This part is the base of the friction hinge on top of a gas grill, and spreads its load into the frame. Take the hinge axis, which runs across the grill, as datum. Two 20 mm wide cross rails lie under the part, beneath 0.8 mm of lid, centred 83 mm in front of the axis and 17 mm behind it. Two upright lugs, 4 mm thick and 60 mm long, are welded on top, centred under the axis with 10 mm between them. The hinged arm rests on the part 70 to 95 mm in front of the axis. The hinge passes on up to 29 N m. The stand must come off so that the lid can be lifted. 1,500 a year.

A flat plate is enough, so I laser cut it from 4 mm stainless 304, the thickness of the lugs, which makes for an even weld. It measures 68 × 134 mm with 5 mm corners, and runs from 100 mm in front of the axis to 34 mm behind. That takes in both the lugs and the place where the arm lands.

Four 5.5 mm holes for M5 screws sit over the rails, 100 mm apart lengthwise and 48 mm across. The 29 N m then pulls on one pair with 290 N, or 145 N a screw. From a screw to the lug's outer face is 15 mm, so the plate bends by 2.2 N m. Over some 40 mm of width that is about 20 MPa. Lengthwise it bends more: the 290 N at the front rail act 53 mm ahead of the lugs, which makes 15.4 N m. Over the 68 mm width that is about 85 MPa, and 304 yields at some 210 MPa, so 4 mm is enough. The 48 mm spacing also keeps the screw heads clear of the lugs, so the stand comes off with a plain key.

CAD program (FreeCAD, mm):

```python
"""Stand plate.

The origin is on the underside, at the middle of the front edge, and y runs to the rear;
the hinge axis passes over y = 100. TOP_RAIL_YS count from the front of the grill's frame.
"""

import FreeCAD as App
import Part
from FreeCAD import Vector

TOP_RAIL_YS = (112, 212)
STAND_W, STAND_T, STAND_BOLTS, STAND_EDGE = 68, 4, 48, 17
M5_CLEAR = 5.5

RAIL_PITCH = TOP_RAIL_YS[1] - TOP_RAIL_YS[0]
STAND_L = RAIL_PITCH + 2 * STAND_EDGE

plate = Part.makeBox(STAND_W, STAND_L, STAND_T, Vector(-STAND_W / 2, 0, 0))
corners = [e for e in plate.Edges if abs(e.tangentAt(e.FirstParameter).z) > 0.9]
plate = plate.makeFillet(5, corners)

holes = [
    Part.makeCylinder(M5_CLEAR / 2, STAND_T + 2, Vector(x, y, -1))
    for x in (-STAND_BOLTS / 2, STAND_BOLTS / 2)
    for y in (STAND_EDGE, STAND_EDGE + RAIL_PITCH)
]

result = plate.cut(holes)
Part.show(result)
```
